The hose boom of a cleaning robot is a square aluminium tube, 40 mm outside with 2 mm walls. This part closes its tip, joins the outside hose connector to the hose inside, and takes the pull of the hose.

Measured from the tube's end:
- The tube's inside is 36 mm square, and can be up to 0.8 mm tighter.
- Two M5 × 8 button screws, one through each side wall, 15 mm in.
- Outside, a G1/4 nipple with 9 mm of thread.
- Inside, a G1/4 hose fitting with 7 mm of thread, in line with it.
- Water at up to 8 bar passes through.
- The hose can snag with 100 N across the tip.
- Both fittings are set with anaerobic sealant and tightened with a spanner before the part goes into the tube, as the inner one is out of reach afterwards.

Outdoors, 120 a year.

The spanner torque settles the form. A square block sits firmly in a vice while the fittings are tightened, and cannot turn round in a square tube if the nipple is later unscrewed and sealed afresh, so the two screws mainly have to keep it from sliding out. I mill it from 6061 bar.

It is 35.2 mm across, the same as the tightest tube, so I mill it to +0/−0.1 mm to be sure that it enters, and its long edges are bevelled 1.5 mm to clear the tube's inner corners. A length of 30 mm takes 9 and 7 mm of fitting thread with room between, and puts the side screws at mid-length. One G1/4 thread runs right through, so a single tapping pass serves both fittings and forms the water way.

The side holes must not break into it. From the flat to the thread is 11 mm. I drill 8.5 mm to the shoulder, and the drill point takes 1.3 more, so about 1.3 mm of wall remains. The M5 thread is 7.2 mm deep, and the screw uses about 5.6 of it after the tube wall and the gap.

The model, in CadQuery:

```python
"""Boom plug. The origin is in its middle, 15 mm inside the tube's end; z runs along the tube."""

import cadquery as cq

PITCH = {3: 0.5, 4: 0.7, 5: 0.8, 6: 1, 8: 1.25}
G14 = (13.16, 1.337)
BOOM_SQ = 40
BOOM_WALL = 2
BOOM_PLUG_L = 30
BOOM_SCATTER = 0.8  # room for the extrusion's tolerance, EN 755-8
BOOM_PLUG = BOOM_SQ - 2 * BOOM_WALL - BOOM_SCATTER


def tap_drill(d, pitch=None):
    return round(d - (pitch or PITCH[d]) + 0.01, 1)


def blind_hole(body, places, d, depth):
    """A drilled hole with its 118 degree point, down -z of each place."""
    drill = (
        cq.Workplane("XZ")
        .polyline([(0, 0), (d / 2, 0), (d / 2, -depth), (0, -depth - 0.3 * d)])
        .close()
        .revolve(360, (0, 0), (0, 1))
    )
    for where in places:
        body = body.cut(drill.val().moved(where.location))
    return body


PLUG_THREAD, PLUG_PILOT, PLUG_BEVEL = 7.2, 8.5, 1.5  # the side holes stop short of the water way

sides = [cq.Plane((0, s * BOOM_PLUG / 2, 0), (1, 0, 0), (0, s, 0)) for s in (-1, 1)]

plug = (
    cq.Workplane("XY")
    .box(BOOM_PLUG, BOOM_PLUG, BOOM_PLUG_L)
    .edges("|Z")
    .chamfer(PLUG_BEVEL)
    .faces(">Z")
    .workplane()
    .hole(G14[0])  # G1/4 right through, for a fitting at each end
)
for side in sides:
    plug = plug.cut(cq.Workplane(side).circle(5 / 2).extrude(-PLUG_THREAD))
plug = blind_hole(plug, sides, tap_drill(5), PLUG_PILOT)

result = plug
```
